This collar ties the top of a drone's frame to its upright gas cylinder. Datum: centre of the collar's underside, z up.

The cylinder is 110 mm across when empty and 111 when full. A glued rubber strip, 1 mm thick and 12 high, lies between. Four 8 mm tubes arrive at quarter turns, starting from +x. Each rises inward at 50 degrees and ends 61.7 mm from the axis at z 1.8.

The tubes push up with 56 N in all, and the cylinder must not slip. Closing force comes from a coil spring, 9.6 mm outside and 6.4 inside, on an M3 screw: 100 N empty, about 175 N full.

A 24 mm square satellite receiver of 10 g must sit level on the +y side, at least 40 mm clear of the cylinder. Its 1.6 mm lead comes up the +y tube. Rotors shake the frame at about 100 Hz, and their blades at up to 250 Hz. Dry outdoor use; 50 a year.

The collar has to follow a cylinder that changes size, so it is a split ring. The slit is 3 mm wide between 6 mm lugs, placed between two tube sockets. At 100 N the grip is 2 pi x 100 x 0.3 = 188 N, over three times the 56 N.

Sintered PA12 suits 50 a year and makes ring, sockets and receiver arm in one piece. The bore is 111.7 mm, which squeezes the rubber by 0.15 on an empty cylinder. The wall is about 4 mm and swells to about 8 at the lugs, where the screw bends it. A 5.8 mm peg, 10 long, keeps the spring straight.

Sockets are 8.4 mm and 23 deep, for a 0.2 bond line. The receiver sits in a rimmed seat 112 mm out, 45 clear of the cylinder. Its boom is a box with 1.2 mm walls, tapering from 20 deep to 6, which is light and stiff. I estimate its lowest mode at over 320 Hz, to be tested. The open tip lets the powder out.

The model, in CadQuery:

```python
"""Top collar. Origin: centre of the underside. It is drawn as clamped: it is bonded in on a plug of 111.5, and springs open to that when its screw is out."""

from math import cos, radians, sin, tan
import cadquery as cq

ARMS = {"right": 0, "back": 90, "left": 180, "front": 270}
ARM = 205  # centre line to a rotor axis
SOCKET_BORE, LEAD_IN = 8.4, 0.5  # a bond line of 0.2 takes up the print's scatter; the truss is bonded in a jig
SOCKET_D = 15.5
DIAGONAL_Z, DIAGONAL_SLOPE = 464, 50
DIAGONAL_FROM, DIAGONAL_L, DIAGONAL_MOUTHS = 23, 200, (52, 200)
TANK_D = 110
LINER_T = 1
LINER_H = 12
LINER_SQUEEZE = 0.15
COLLAR_R, COLLAR_BORE_R = 60, TANK_D / 2 + LINER_T - LINER_SQUEEZE
TOP_COLLAR_Z = 633
CLAMP_AT, CLAMP_R, CLAMP_SLIT, CLAMP_LUG, CLAMP_SWELL = 130, 69, 3, 6, 4  # clamp screw behind the cylinder
SPRING_D = 9.6
SPRING_WIRE = 1.6
SPRING_GUIDE_L = 10
SHELF_Y, SHELF_SIZE, SHELF_RIM = 112, 24, 1.2  # the satellite receiver stands off the cylinder on a boom
BOOM_W, BOOM_DEPTH, BOOM_WALL = 22, 20, 1.2  # a tapered box on the back socket; its lowest mode, over 320 Hz, is above the blades' passing at full speed
SIGNAL_D = 1.6
BEND = 3.05  # bend radius of a cable, in diameters
M3_CLEAR = 3.4
PRINT_PLAY = 0.3
DIAGONAL = cq.Vector(-cos(radians(DIAGONAL_SLOPE)), 0, sin(radians(DIAGONAL_SLOPE)))
DIAGONAL_ROOT = cq.Vector(ARM, 0, DIAGONAL_Z - TOP_COLLAR_Z)


def turned(body, angle):
    return body.rotate((0, 0, 0), (0, 0, 1), angle)


def across(start):
    """A workplane square to the diagonal."""
    return cq.Workplane(cq.Plane(origin=start, normal=DIAGONAL))


def receiver_exit():
    """Out of the top of the diagonal along +x, and up through the boom."""
    knee = DIAGONAL_ROOT + DIAGONAL * (DIAGONAL_FROM + DIAGONAL_L + 2)
    setback = BEND * SIGNAL_D * tan(radians(90 - DIAGONAL_SLOPE) / 2)
    start, bend = knee - DIAGONAL * 5, knee - DIAGONAL * setback
    path = (
        cq.Workplane("XZ")
        .moveTo(start.x, start.z)
        .lineTo(bend.x, bend.z)
        .tangentArcPoint((knee.x, knee.z + setback), relative=False)
        .lineTo(knee.x, LINER_H)
    )
    return across(start).circle(3 / 2).sweep(path)


mouth = DIAGONAL_ROOT + DIAGONAL * DIAGONAL_MOUTHS[1]
lugs, tip, shelf = CLAMP_SLIT + 2 * CLAMP_LUG, SHELF_Y + SHELF_SIZE / 2, SHELF_SIZE + 2 * PRINT_PLAY

# open at its tip, where the powder leaves
boom = (
    cq.Workplane("XY", origin=(0, SHELF_Y, LINER_H - BOOM_WALL))
    .rect(shelf + 2 * SHELF_RIM, shelf + 2 * SHELF_RIM)
    .extrude(BOOM_WALL + SHELF_RIM)
    .edges("|Z")
    .fillet(2 + SHELF_RIM)
)
boom = boom.cut(
    cq.Workplane("XY", origin=(0, SHELF_Y, LINER_H))
    .rect(shelf, shelf)
    .extrude(SHELF_RIM)
    .edges("|Z")
    .fillet(2)
)
outside, inside = (
    cq.Workplane("YZ")
    .polyline([(root, LINER_H - BOOM_DEPTH + wall), (tip, LINER_H - 6 + wall), (tip, LINER_H - wall), (root, LINER_H - wall)])
    .close()
    .extrude(BOOM_W / 2 - wall, both=True)
    for wall, root in ((0, COLLAR_R - 3), (BOOM_WALL, COLLAR_R))
)
boom = boom.union(outside).cut(inside)

# from the ring into a socket
flare = (
    cq.Workplane("YZ", origin=(COLLAR_R - 10, 0, 0))
    .center(0, -3)
    .rect(SOCKET_D + 9, 6)
    .extrude(11)
    .cut(
        cq.Workplane("YZ", origin=(COLLAR_R - 10, 0, 0))
        .pushPoints([(-(SOCKET_D + 10) / 2, -6.1), ((SOCKET_D + 10) / 2, -6.1)])
        .circle(6)
        .extrude(11)
    )
    .intersect(cq.Workplane("XY").circle(COLLAR_R).extrude(-LINER_H))
)

# level with the top of the ring
boss = (
    across(mouth)
    .circle((SOCKET_D - 0.5) / 2)
    .extrude(34)
    .cut(cq.Workplane("XY", origin=(0, 0, LINER_H)).rect(4 * COLLAR_R, 4 * COLLAR_R).extrude(LINER_H))
)

# A bore with a lead-in chamfer.
socket = (
    across(mouth)
    .circle(SOCKET_BORE / 2)
    .extrude(DIAGONAL_FROM + DIAGONAL_L - DIAGONAL_MOUTHS[1])
    .union(cq.Workplane(obj=cq.Solid.makeCone(SOCKET_BORE / 2 + LEAD_IN, SOCKET_BORE / 2, LEAD_IN, mouth, DIAGONAL)))
)

clamp = (
    cq.Workplane("XY", origin=(4 * CLAMP_SWELL, 0, 0))
    .circle(COLLAR_R - 3 * CLAMP_SWELL)
    .extrude(LINER_H)  # the ring swells toward the lugs
    .union(
        cq.Workplane("XY", origin=(COLLAR_R - 3, 0, 0)).box(
            CLAMP_R + SPRING_D / 2 + 0.5 - (COLLAR_R - 3), lugs, LINER_H, centered=(False, True, False)
        )
    )
    .union(
        cq.Workplane("XZ", origin=(CLAMP_R, -lugs / 2, LINER_H / 2))
        .circle((SPRING_D - 2 * SPRING_WIRE - 2 * PRINT_PLAY) / 2)
        .extrude(SPRING_GUIDE_L)
    )  # the spring's guide
)
slit = cq.Workplane("XY", origin=(0, 0, -LINER_H)).box(
    2 * CLAMP_R, CLAMP_SLIT, 2 * LINER_H, centered=(False, True, False)
)
screw = (
    cq.Workplane("XZ", origin=(CLAMP_R, lugs / 2, LINER_H / 2))
    .circle(M3_CLEAR / 2)
    .extrude(lugs + SPRING_GUIDE_L)
)

collar = cq.Workplane("XY").circle(COLLAR_R).extrude(LINER_H).edges(">Z").fillet(2)
collar = collar.union(turned(clamp, CLAMP_AT))
for angle in ARMS.values():
    collar = collar.union(turned(boss, angle)).union(turned(flare, angle))
collar = collar.union(boom)
collar = collar.cut(cq.Workplane("XY", origin=(0, 0, -20)).circle(COLLAR_BORE_R).extrude(40))
for angle in ARMS.values():
    collar = collar.cut(turned(socket, angle))
collar = collar.cut(turned(receiver_exit(), ARMS["back"]))  # receiver lead
collar = collar.cut(turned(slit, CLAMP_AT)).cut(turned(screw, CLAMP_AT))

result = collar
```
